This tube ties the head of a mountain bike frame to its crank shell and takes most of the bending when the front wheel is pushed back.

Datum: where its centre line meets the head tube's axis. The crank axis is 581.5 mm away.

- Head tube: 33.7 mm in diameter, 68 degrees between centre lines.
- Crank shell: 40 mm, crosswise, at 581.5.
- Seat tube: 28 mm, rising from the crank axis at 67 degrees to this tube.
- Bottle cage bosses: 8 mm shanks, at 345 and 409, on the side facing the seat tube.
- Underneath: a 16 mm wide gusset at the head end, and cable guides at 120 and 479.
- Load at the head end: equal to 250 N m of bending, then half as much reversed, 50,000 times.
- Wet, salty use.
- Yearly need: 10,000.

Fatigue at the head weld decides the wall. Plain 28 x 2 tube has a section modulus of 992 mm³, so 250 N m gives 252 MPa and the full swing 378 MPa. With the weld toe dressed smooth (class 112), that is 2,000,000 x (112/378)³ = 52,000 cycles. A 1.5 mm wall would last about 26,000.

The tube is 42CrMo4, preheated and TIG welded. A stronger grade doesn't lengthen the weld's life, but it gives margin against a single hard knock.

The ends are sawn and then coped with hole saws: 34 mm for the head tube, and 40 and 28 at the lower end, where shell and seat tube both cut into it. Close copes keep the weld gap small.

Two 8.2 mm holes at 345 and 409 take the bosses with 0.1 mm a side for brass. They pierce one wall only, far from the head weld. Paint goes on after joining.

The model, in CadQuery:

```python
"""Down tube."""

from math import atan2, ceil, cos, degrees, radians, sin
import cadquery as cq

HEAD_ANGLE = 70.5
SEAT_ANGLE = 71.5
FRONT_CENTRE, FRONT_AXLE_Z, FORK_LENGTH, FORK_OFFSET = 615, 12, 393.5, 36.5
PIN_PLAY = 0.2
HEAD_D = 33.7
DOWN_D, DOWN_WALL, DOWN_ON_HEAD = 28, 2, 38
SEAT_D = 28
SHELL_D = 40
BOSS_D = 8
BOSSES_AT = (345, 345 + 64)
RING_D = 45


def toward(angle):
    """Unit vector in the frame's plane, so many degrees up from +x."""
    return cq.Vector(cos(radians(angle)), 0, sin(radians(angle)))


def line(a, b):
    """Length and slope of a line in the frame's plane."""
    return (b - a).Length, degrees(atan2((b - a).z, (b - a).x))


CRANK, FRONT_AXLE = cq.Vector(0, 0, RING_D / 2), cq.Vector(-FRONT_CENTRE, 0, FRONT_AXLE_Z)
HEAD_FOOT = FRONT_AXLE + toward(HEAD_ANGLE) * FORK_LENGTH + toward(HEAD_ANGLE - 90) * FORK_OFFSET
DOWN_L, DOWN_SLOPE = line(HEAD_FOOT + toward(HEAD_ANGLE) * DOWN_ON_HEAD, CRANK)
Y = cq.Vector(0, 1, 0)


def drill(part, holes):
    """Cuts holes (mouth, direction, diameter, depth) in the part."""
    for mouth, way, d, depth in holes:
        part = part.cut(cq.Solid.makeCylinder(d / 2, depth, cq.Vector(mouth), cq.Vector(way)))
    return part


def cope(centre, axis, d):
    """The hole-saw cut that fits a tube's end to another tube."""
    return cq.Vector(centre) - axis * 25, axis, ceil(2 * d) / 2, 50


def tube(d, wall, start, end, holes):
    part = (
        cq.Workplane("YZ", origin=(start, 0, 0))
        .circle(d / 2)
        .circle(d / 2 - wall)
        .extrude(end - start)
    )
    return drill(part, holes)


DOWN_TUBE = DOWN_D, DOWN_WALL, 6, DOWN_L - 13, [
    cope((0, 0, 0), toward(HEAD_ANGLE - DOWN_SLOPE), HEAD_D),
    cope((DOWN_L, 0, 0), Y, SHELL_D),
    cope((DOWN_L, 0, 0), toward(SEAT_ANGLE - DOWN_SLOPE), SEAT_D),
    *[((x, 0, DOWN_D / 2), (0, 0, -1), BOSS_D + PIN_PLAY, 6) for x in BOSSES_AT]]

result = tube(*DOWN_TUBE)
```
